Wanted: a shell that keeps sand, rain and stones off a rover's wheel motor. Four a year, one per wheel.

Datum: the mount's inboard face, on the motor's axis; distances run inboard.
- The mount has a spigot 70 mm in diameter and 14 long. Three blind M3 threads, 4.5 mm deep, enter it radially at 4 mm, at 30, 150 and 270 degrees, with 90 degrees pointing up.
- The motor is 52 mm in diameter as far as 96 mm, then 36 mm to its end at 116.
- Its socket points up at 58 mm and ends 32 mm from the axis. A plug 18 mm in diameter must go on from outside.
- A strut 28 mm in diameter stands above the mount, from 48 mm off the axis.
- The joint and the plug's opening must be sealed.
- The motor loses its heat through the mount.
- It comes off for service with a hand tool.

Four shells don't pay for a mould, so I print them in PA12. Printing also gives an internal seal groove in one piece.

The shell is 80 mm in diameter and 122 long with a 2 mm wall. It narrows toward its end as the motor does, and leaves 4 mm behind it.

The mouth is thicker, bored to 70.3 mm for the spigot. Its groove, centred 10 mm in, holds a 3 mm O-ring in 2.35 mm of height, a squeeze of 22%. The groove lies inboard of the three screws, so water that passes a screw still meets the ring. Each screw head has a shallow flat seat.

A grommet can't seal on a curved wall. Over the socket I therefore form a flat pad 4 mm thick with a 22 mm hole. The grommet grips its edge and closes on the 18 mm plug.

CAD program (build123d, mm):

```python
"""Motor cover. z is the motor's axis and runs outboard, +y is up; the mount's inboard face, the brief's datum, is z = -12."""

import math
from build123d import *

def sin(degrees):
    return math.sin(math.radians(degrees))


def cos(degrees):
    return math.cos(math.radians(degrees))


def both(size):
    return (-size, size)


CLEAR = {3: 3.4, 4: 4.5, 5: 5.5, 6: 6.6, 8: 9}  # ISO 273
MOUNT_D = 80
MOUNT_T = 24
SPIGOT_D = 70
SPIGOT_L = 14
COVER_END, COVER_TAPER, COVER_WALL, COVER_SCREW_Z, COVER_SCREWS, COVER_SEAL_Z, COVER_CABLE_Z = -134, -92, 2, -16, (30, 150, 270), -22, -70
CORD, CORD_SQUEEZE, COVER_PORT = 3, 0.65, 22  # the cover's O-ring, and the hole for its grommet
WAYS = {"+X": (1, 0, 0), "-X": (-1, 0, 0), "+Y": (0, 1, 0), "-Y": (0, -1, 0), "+Z": (0, 0, 1), "-Z": (0, 0, -1)}
FLOOR = (Align.CENTER, Align.CENTER, Align.MIN)


def frame(origin, z, x=None):
    return Location(Plane(origin, x_dir=x, z_dir=z))


def on(spots, level, out="+Z"):
    """Places on a face at that level, their z pointing out of it; a spot holds the other two coordinates."""
    axis, places = "XYZ".index(out[1]), []
    for spot in spots:
        origin = list(spot)
        origin.insert(axis, level)
        places.append(frame(origin, WAYS[out], (0, 1, 0) if axis == 0 else (1, 0, 0)))
    return places


def broken(corners):
    """A polygon's points; a corner's third figure is its chamfer."""
    points = []
    for before, corner, after in zip([corners[-1], *corners], corners, [*corners[1:], corners[0]]):
        here = Vector(*corner[:2])
        for other in (before, after) if len(corner) > 2 else (corner,):
            step = Vector(*other[:2]) - here
            points.append(tuple(here + step.normalized() * corner[2] if len(corner) > 2 else here)[:2])
    return points


def rounded(*corners):
    """A face; a corner's third figure is its radius."""
    runs = []
    for before, corner, after in zip([corners[-1], *corners], corners, [*corners[1:], corners[0]]):
        here = Vector(*corner[:2])
        a, b = ((Vector(*other[:2]) - here).normalized() for other in (before, after))
        if len(corner) > 2 and corner[2]:
            half, r = a.get_angle(b) / 2, corner[2]
            back = r * cos(half) / sin(half)
            runs.append((here + a * back, here + (a + b).normalized() * (r / sin(half) - r), here + b * back))
        else:
            runs.append((here,))
    return closed(runs)


def closed(runs):
    """A face from points and three-point arcs, joined by lines."""
    edges = []
    for run, following in zip(runs, [*runs[1:], runs[0]]):
        if len(run) == 3:
            edges.append(Edge.make_three_point_arc(*run))
        if (run[-1] - following[0]).length > 1e-6:
            edges.append(Edge.make_line(run[-1], following[0]))
    face = Face(Wire(edges))
    return face if face.normal_at().Z > 0 else -face


def spun(*corners):
    """The solid of a (radius, z) outline about the z axis."""
    return Solid.revolve(Face(Wire.make_polygon([(r, 0, z) for r, z in broken(corners)])), 360, Axis.Z)


def curved(face, mode=Mode.ADD):
    revolve(Plane.XZ * face, Axis.Z, mode=mode)


def sink(places, *outline):
    """Cuts a round feature, given from its mouth inward, at each place."""
    with Locations(*places):
        add(spun((0, 0), *outline, (0, outline[-1][1])) if outline[-1][0] else spun((0, 0), *outline), mode=Mode.SUBTRACT)


def drill(places, d, depth, lead=0):
    sink(places, *([(d / 2 + lead, 0), (d / 2, -lead)] if lead else [(d / 2, 0)]), (d / 2, -depth))


def counterbore(places, d, depth, wide, deep):
    sink(places, (wide / 2, 0), (wide / 2, -deep), (d / 2, -deep), (d / 2, -depth))


def boss(places, d, height):
    with Locations(*places):
        Cylinder(d / 2, height, align=FLOOR)


def cover_screws(r):
    return [frame((r * cos(a), r * sin(a), COVER_SCREW_Z), (cos(a), sin(a), 0)) for a in COVER_SCREWS]


r, face, skirt, w = MOUNT_D / 2, -MOUNT_T / 2, SPIGOT_D / 2 + 0.15, COVER_WALL
floor, (low, high) = SPIGOT_D / 2 + CORD - CORD_SQUEEZE, (COVER_SEAL_Z + z for z in both(0.7 * CORD))
with BuildPart() as cover:
    curved(rounded((skirt + 1, face), (r, face), (r, COVER_TAPER, 50), (26, COVER_END, 7), (0, COVER_END), (0, COVER_END + w), (26 - 0.7 * w, COVER_END + w, 7 - w), (r - w, COVER_TAPER + 0.4, 50 - w),
                   (r - w, face - SPIGOT_L - 4), (skirt, face - SPIGOT_L - 1), (skirt, low), (floor, low), (floor, high), (skirt, high), (skirt, face - 1)))
    boss(on([(0, COVER_CABLE_Z)], r - 4, "+Y"), COVER_PORT + 6, 4)
    drill(on([(0, COVER_CABLE_Z)], r - 7, "-Y"), COVER_PORT + 3, 3)
    drill(on([(0, COVER_CABLE_Z)], r + 1, "+Y"), COVER_PORT, 6)
    counterbore(cover_screws(r + 0.5), CLEAR[3], 6, 6.2, 1)

result = cover.part
```
